- Presses a fabric bellows' flat end cuff against a metal plate, to keep rain out of a lifting head. Two of these parts complete one circle; the bellows has a cuff at each end.
- Datum: the bellows' axis, at the plate's face.
- Cuff: 1 mm thick, 300 mm outside, with a neck 266 mm across. The first fold begins 6 mm above the cuff, and the folds are 300 mm across.
- Six M4 screws on a 290 mm circle, at 60 degree steps from x, come through the plate and cuff and end at least 5 mm beyond the cuff.
- No access to the fold side with a spanner.
- Only the bellows' own pull loads it. Outdoors.
- 80 a year.

A whole ring would have to be forced over the 300 mm folds to reach a neck of 266 mm, so the clamp is a half ring that slides in from the side. Two halves leave a 1 mm gap between them, so their ends don't meet before the screw holes line up.

No spanner reaches in, so the threads have to be in the clamp itself. I use 5 mm 6061: it fits the 6 mm below the first fold and gives each M4 screw more than a diameter of thread.

The half ring is 300 mm outside and 272 mm inside. It covers the cuff to its edge and clears the neck by 3 mm. Each half has three tapped holes, at 0 and ±60 degrees, so the last screw is 30 degrees from the joint.

Laser cutting nests these thin arcs inside one another, where turning a full ring would waste the middle. Anodising protects the edges that stay in the weather.

CAD program (CadQuery, mm):

```python
"""Bellows clamp. Its z = 0 lies on the cuff, 1 mm from the plate's face."""

import cadquery as cq

RING_D = 300
CLAMP_T = 5
CLAMP_BORE = 272
CLAMP_PCD = 290

half = (
    cq.Workplane("XY", origin=(0.5, 0, 0))
    .box(RING_D, 2 * RING_D, CLAMP_T, centered=(False, True, False))
)

result = (
    cq.Workplane("XY")
    .circle(RING_D / 2)
    .circle(CLAMP_BORE / 2)
    .polarArray(CLAMP_PCD / 2, 0, 360, 6)
    .circle(4 / 2)
    .extrude(CLAMP_T)
    .intersect(half)
)
```
